Inside a robot's hollow link arm run two conduits, laid in through windows along its ridge. A removable lid is wanted over the middle of that ridge, leaving the windows at both ends open where the conduits enter and leave. The ridge is convex along its length, with a radius of 3,200 mm, and about 112 mm wide; the windows under the lid are mostly 68 mm wide. Six M6 threads, 8 mm deep, stand in three pairs 279 mm apart, 43 mm to either side of the centre line. The lid may run up to 75 mm past the outer pairs. The arm swings at 84°/s among weld spatter, and the lid bears only its own weight. Yearly need: 1,000.

The ridge curves one way only, so a rolled sheet fits it without a forming tool. I take 2 mm DC01, laser cut, rolled to 3,200 mm and powder coated. Left flat, a sheet of this length would stand about 19 mm off the ridge at its ends, and the screws would have to pull it down.

The lid is 696 mm long and runs 68 mm past the outer screws. At 104 mm wide it lies 4 mm inside the ridge's edges, and it laps the 68 mm windows by 18 mm on each side. The screws at ±43 mm sit in that lap, with 5.7 mm of sheet outside their holes. Six 6.6 mm holes take M6 button screws, whose low heads don't catch on workpieces.

The sheet weighs about 1.1 kg, so one person can hold it in place while screwing it down. It is too long to tumble; its edges are brushed to 0.3 mm.

The model, in build123d:

```python
"""Link cover."""

from math import asin, cos, degrees, radians, sin, tan
from typing import NamedTuple
from build123d import *

X, Y, Z = Vector(1, 0, 0), Vector(0, 1, 0), Vector(0, 0, 1)


class Holes(NamedTuple):
    """Like holes: their mouths, the way out of the metal, and a kind: clear, blind, ream, tap, tap through, pocket or seat."""

    at: list
    out: Vector
    d: float
    depth: float
    kind: str = "clear"
    fine: float = 0

    @property
    def pitch(self):
        return self.fine or COARSE_PITCH[self.d]


def polar(r, angle):
    return r * cos(radians(angle)), r * sin(radians(angle))


def facing(way, at=(0, 0, 0), turn=0):
    """The place at a point whose z looks that way. Its x lies along X, or along Y if it looks along X, and is then turned."""
    side = Y if abs(way.X) > 0.9 else X
    return Plane(at, x_dir=side - way * side.dot(way), z_dir=way).location * Rot(0, 0, turn)


def point(place, x=0, y=0, z=0):
    return (place * Pos(x, y, z)).position


COARSE_PITCH = {3: 0.5, 4: 0.7, 5: 0.8, 6: 1, 8: 1.25, 10: 1.5, 12: 1.75, 16: 2, 20: 2.5, 24: 3}
CLEARANCE = {3: 3.4, 5: 5.5, 6: 6.6, 8: 9, 10: 11, 12: 13.5, 16: 17.5, 24: 26}
TAP_RUN_OUT = 2  # pitches of core hole under a blind thread
DRILL_POINT = 140
EDGE = 0.5  # chamfer of the mouths of seats, and how far a hole's cutter runs out past the sheet
SHEET_EDGE = 0.3  # the open edges of sheet that is too long to tumble are brushed to this
RIDGE_X = 790
RIDGE_R = 3200
COVER_X, COVER_WIDTH, COVER_T = (262, 955), 104, 2
COVER_ENDS = [degrees(asin((x - RIDGE_X) / RIDGE_R)) for x in COVER_X]
COVER_SPAN = COVER_ENDS[1] - COVER_ENDS[0]
COVER_SCREW_ANGLES, COVER_SCREW_Z = (-5, 0, 5), (-43, 43)


def outline(corners):
    """A polygon; a corner with a third number is rounded to that radius."""
    with BuildSketch() as sketch:
        with BuildLine():
            Polyline([c[:2] for c in corners], close=True)
        make_face()
        for x, y, radius in (c for c in corners if len(c) == 3):
            fillet(sketch.vertices().sort_by_distance((x, y, 0))[0], radius)
    return sketch.sketch.face()


def spun(corners, place=Pos()):
    """The solid that a polygon of (radius, z) sweeps about the z of a place."""
    return place * Solid.revolve(Plane.XZ * outline(corners), 360, Axis.Z)


def sector(r0, r1, span):
    with BuildSketch() as sketch:
        with BuildLine():
            inner, outer = (ThreePointArc(polar(r, -span / 2), (r, 0), polar(r, span / 2)) for r in (r0, r1))
            Line(inner @ 0, outer @ 0)
            Line(inner @ 1, outer @ 1)
        make_face()
    return sketch.sketch.face()


def hole_section(holes):
    """Half the section of one hole, from 1 above its mouth. Threads are plain, at the major diameter."""
    r, depth = holes.d / 2, holes.depth
    tip = lambda radius, z: [(radius, z), (0, z - radius / tan(radians(DRILL_POINT / 2)))]
    mouth = [(0, 1), (r + EDGE, 1), (r + EDGE, 0), (r, -EDGE)] if holes.kind in ("seat", "ream") else [(0, 1), (r, 1)]
    if holes.kind == "tap":
        core = r - holes.pitch / 2
        return mouth + [(r, -depth), (core, -depth)] + tip(core, -depth - TAP_RUN_OUT * holes.pitch)
    if holes.kind == "ream":
        return mouth + [(r, -depth), (r - 0.1, -depth), (r - 0.1, -depth - 1), (0, -depth - 1)]
    return mouth + [(r, -depth), (0, -depth)]


def drill(*patterns):
    """Cuts patterns of holes in the part that is being built."""
    for holes in patterns:
        cutter = spun(hole_section(holes))
        add([facing(holes.out, at) * cutter for at in holes.at], mode=Mode.SUBTRACT)


def cut_edges(blank, t):
    """The edges at which a blank's narrow cut faces meet its two skins."""
    cuts = [face for face in blank.faces() if any(abs(edge.length - t) < 0.001 for edge in face.edges())]
    return [edge for face in cuts for edge in face.edges() if abs(edge.length - t) > 0.001]


def rolled_holes(r, t, angles, heights, d=CLEARANCE[6], kind="clear"):
    return [Holes([point(Pos(-r, 0), *polar(r + t, a), z) for z in heights], Vector(*polar(1, a)), d, t + EDGE, kind) for a in angles]


def rolled(r, t, span, z0, z1, holes, brushed=False):
    """A sheet rolled about z, with the middle of its hollow side on the origin."""
    with BuildPart() as sheet:
        extrude(Pos(-r, 0, z0) * sector(r, r + t, span), z1 - z0, dir=Z)
        if brushed:
            chamfer(cut_edges(sheet.part, t), SHEET_EDGE)
        drill(*holes)
    return sheet.part


LINK_COVER = (RIDGE_R, COVER_T, COVER_SPAN, -COVER_WIDTH / 2, COVER_WIDTH / 2, rolled_holes(RIDGE_R, COVER_T, COVER_SCREW_ANGLES, COVER_SCREW_Z))

result = rolled(*LINK_COVER, brushed=True)
```
